Water is poured into an autoclave through a 127 mm hole in the cabinet roof and a 110 mm opening in the reservoir just below it, and this part must keep spills between the two sheets from running on to mains wiring inside the cabinet. Measured from the common centre of the openings, four nuts 7.9 mm across stand at 69.3 mm radius and hold the sheets 2 mm apart, and the reservoir's top stays flat as far as 92.6 mm to either side. Vapour near 100 °C can reach the gap, the sheets don't move once they are screwed together, and 600 are needed a year.

Spilt water has to be stopped all round, outside the opening and outside the screws, because their holes in the roof can leak too. That makes the part a ring. What gets under the roof stays within it and can run back into the reservoir.

The nuts reach out to 69.3 + 3.95 = 73.3 mm from the centre, so the bore is 152 mm and clears them by nearly 3 mm. The outside diameter is 176 mm, which keeps the ring 4.6 mm inside the flat part of the reservoir's top. Between them lies a band 12 mm wide.

The foam is 3 mm thick and is squeezed to 2 mm, a third of its height. It therefore follows small waves in both sheets and needs little force from four screws. The grade has to be closed-cell, because open cells squeezed by only a third would soak up spilt water and pass it on to the wiring, and it has to stand 100 °C.

It is cut on a steel-rule die, a cheap tool for 600 a year, and bonded to the reservoir so that it stays centred while the cabinet goes on.

The part in FreeCAD (millimetres):

```python
"""Filler seal."""

import FreeCAD as App
import Part
from FreeCAD import Vector

FILLER_SEAL = (176, 152, 3)


def ring(d, bore, t):
    return Part.makeCylinder(d / 2, t).cut(Part.makeCylinder(bore / 2, t))


result = ring(*FILLER_SEAL)
Part.show(result)
```
